Where cover and tub of an outdoor inverter meet, two cut sheet edges lie open toward the wall, and this part must fill the gap between them and cover both; one is needed per unit, 100,000 a year, for rain and −20 to 50 °C. The tub's flange is 520 × 465 mm and 2 mm thick, the cover's skirt round it is 522 × 467 mm inside and 1.5 mm thick, and both end in one plane at the back. On the flange's back, the straight sides leave 4.8 mm between the edge and the bend of the tub's wall, and a separate foam seal on its front does the sealing and must not be disturbed.

Two bare edges and a 1 mm gap have to be covered all the way round, outdoors. EPDM stands sun and rain, and it gives enough to take up small errors in two drawn parts. I mould it as a closed loop, so there is no joint to open in a corner, and bond it to the flange.

The section is a T. A web 1 mm thick fills the gap and centres the cover on the flange. It is 2 mm high, like the flange, so it ends level with the flange's front and stays out from under the foam.

The lip is 4 mm wide and 1.2 mm thick. It spans the cover's 1.5 mm edge and the 1 mm gap, and laps 1.5 mm onto the flange. That leaves 3.3 mm to the bend at the straight sides, so the lip lies on flat metal.

CAD program (OpenSCAD, mm):

```openscad
// Edge trim. A web round the flange, and a lip over the cut edges of flange and cover.

$fn = 360;

CASE_W = 525;
CASE_H = 470;
CORNER_R = 62;  // each corner is three arcs
BLEND_R = 230;
BLEND_ANGLE = 12;
TUB_T = 2;
FLANGE_INSET = 2.5;
COVER_T = 1.5;
RIM_W = 4;  // the trim's lip over the edges of cover and flange
RIM_T = 1.2;
eps = 0.01;

function arc(centre, radius, start, angle) =
    let (steps = ceil($fn * angle / 360))
    [for (i = [0:steps]) centre + radius * [cos(start + angle * i / steps), sin(start + angle * i / steps)]];

module case_outline(inset) {
    shift = BLEND_R - CORNER_R;
    run = BLEND_R - shift * (cos(BLEND_ANGLE) - sin(BLEND_ANGLE));
    side_centre = [CASE_W / 2 - BLEND_R, CASE_H / 2 - run];
    corner_centre = side_centre + shift * [cos(BLEND_ANGLE), sin(BLEND_ANGLE)];
    top_centre = [CASE_W / 2 - run, CASE_H / 2 - BLEND_R];

    corner = concat(
        arc(side_centre, BLEND_R - inset, 0, BLEND_ANGLE),
        arc(corner_centre, CORNER_R - inset, BLEND_ANGLE, 90 - 2 * BLEND_ANGLE),
        arc(top_centre, BLEND_R - inset, 90 - BLEND_ANGLE, BLEND_ANGLE)
    );

    hull()
        for (x = [0, 1], y = [0, 1])
            mirror([x, 0]) mirror([0, y]) polygon(corner);
}

module ring(outer, inner, height) {
    linear_extrude(height)
        difference() {
            case_outline(outer);
            case_outline(inner);
        }
}

union() {
    // web, run slightly into the lip
    translate([0, 0, -TUB_T]) ring(COVER_T, FLANGE_INSET, TUB_T + eps);
    // lip
    ring(0, RIM_W, RIM_T);
}
```
